The last rib of a small aircraft's wing panel closes the panel and carries a removable tip cap. x runs along the panel, y aft from the root's leading edge, z up from the chord.

- The skins end at x 1530. On their outside the section starts at y 148 and reaches from z −15 to 27. They are 1 mm thick, on a 0.15 mm bond.
- The spar, a channel, ends at x 1529. Its front is at y 235, it is 28 mm deep about z 7, and its flanges run 18 mm aft.
- The rear web's front face is at y 311.5.
- The cap begins at x 1530.3 and needs locating all round. Its screws go into a wooden block, 92 × 10 mm, bonded to the rib's outer face at y 182 to 274.
- People steady the wing by its tip: allow 50 N.
- 80 a year, for both wings.

Skins and cap both need an edge to sit on, so I let the rib straddle the joint. It is 6 mm birch plywood centred on x 1530: 3 mm lie under the skins as a bond line, and nearly 3 mm stand out as a spigot for the cap. A thinner sheet would leave too little for either.

The only opening is the spar's window, with 4 mm behind the flanges for threading. I cut no lightening bays. The rib is only 162 mm long, and a plain face gives the screw block its bond on both sides of the spar's window.

Laser cutting suits a flat profile like this. The outline follows the smaller, outer face, so that the taper doesn't hold the skins off.

CAD program (CadQuery, mm):

```python
"""Tip rib."""

import math
import cadquery as cq

GLUE = 0.1  # bond line between cut pieces
BED = 0.15  # bond line under a formed skin
PLY = 6
CHORD = 415
PANEL_LENGTH = 1530
TIP_SETBACK = 148
SKIN = 1
EDGE = 0.75  # half thickness of every trailing edge
HINGE_Y, HINGE_TOP, HINGE_BOTTOM = 325, 18, -7.5
TOP_SLOPE, BOTTOM_SLOPE = (HINGE_TOP - EDGE) / (CHORD - HINGE_Y), (-EDGE - HINGE_BOTTOM) / (CHORD - HINGE_Y)
WEB_BACK = 3.5
WEB_T = 10
TOP_POLES = [(0, 0), (1, 17), (52, 45), (150, 47), (235, None)], [(0, 0), (0.7, 11), (28, 28), (78, 30), (125, None)]
BOTTOM_POLES = [(0, 0), (0.8, -12), (32, -24), (95, None), (150, None)], [(0, 0), (0.6, -8), (20, -16), (60, None), (95, None)]
SPAR_Y = 150
SPAR_SWEEP = 85
SPAR_DEPTH, SPAR_Z = (46, 28), (9.5, 6.9)  # at the root and at the tip
OUTER_SPAR = (1.52, 6.5, 18)  # a channel: sheet, inside radius, flange


def bezier(poles, t):
    while len(poles) > 1:
        poles = [a + (b - a) * t for a, b in zip(poles, poles[1:])]
    return poles[0]


def inset_curve(poles, inset, side, count=12):
    """Points of a section's upper (side 1) or lower curve, moved inward along its normal."""
    rates = [b - a for a, b in zip(poles, poles[1:])]
    ways = [bezier(rates, k / count).normalized() for k in range(count + 1)]
    return [bezier(poles, k / count) + cq.Vector(way.y, -way.x) * (side * inset) for k, way in enumerate(ways)]


def wing_plane(y, side, inset=0):
    """Height of the flat rear part of the upper (side 1) or lower surface."""
    slope = TOP_SLOPE if side > 0 else BOTTOM_SLOPE
    return side * (EDGE + slope * (CHORD - y) - inset * math.hypot(1, slope))


def wing_curve(x, side, inset, count=12):
    """The curved part of the section x along the outer panel, in the rib's sketch (y, z)."""
    share, ends = x / PANEL_LENGTH, []
    for nose, poles in zip((0, TIP_SETBACK), TOP_POLES if side > 0 else BOTTOM_POLES):
        ends.append([cq.Vector(nose + y, wing_plane(nose + y, side) if z is None else z) for y, z in poles])
        if side > 0:
            ends[-1].append(cq.Vector(HINGE_Y - 20, wing_plane(HINGE_Y - 20, side)))
    _, *rest = inset_curve([a + (b - a) * share for a, b in zip(*ends)], inset, side, count)
    return [cq.Vector(TIP_SETBACK * share + inset, 0), *rest]


def spar_window(x0, x1):
    """Front, back, bottom and top of the room that the outer spar needs in a rib."""
    share = x0 / PANEL_LENGTH
    depth, mid = (a + (b - a) * share for a, b in (SPAR_DEPTH, SPAR_Z))
    return SPAR_Y + SPAR_SWEEP * share, SPAR_Y + SPAR_SWEEP * x1 / PANEL_LENGTH + OUTER_SPAR[2] + 4, mid - depth / 2, mid + depth / 2


middle, thick = PANEL_LENGTH, PLY
x = middle + thick / 2
inset = SKIN + BED
back = HINGE_Y - WEB_BACK - WEB_T - GLUE
front, rear, bottom, top = spar_window(x - thick, x)
corners = (OUTER_SPAR[0] + OUTER_SPAR[1], 3.4)

upper, lower = (wing_curve(x, side, inset) for side in (1, -1))

window = (
    cq.Workplane("XY", origin=((front + rear) / 2, (bottom + top) / 2, 0))
    .box(rear - front + 2 * GLUE, top - bottom + 2 * GLUE, 2 * thick)
    .edges("|Z and <X").fillet(corners[0] + GLUE)
    .edges("|Z and >X").fillet(corners[1] + GLUE)
)

result = (
    cq.Workplane("XY")
    .spline(upper, parameters=list(range(len(upper))))
    .lineTo(back, wing_plane(back, 1, inset))
    .lineTo(back, wing_plane(back, -1, inset))
    .lineTo(lower[-1].x, lower[-1].y)
    .spline(lower[::-1], parameters=list(range(len(lower))))
    .close()
    .extrude(thick / 2, both=True)
    .cut(window)
)
```
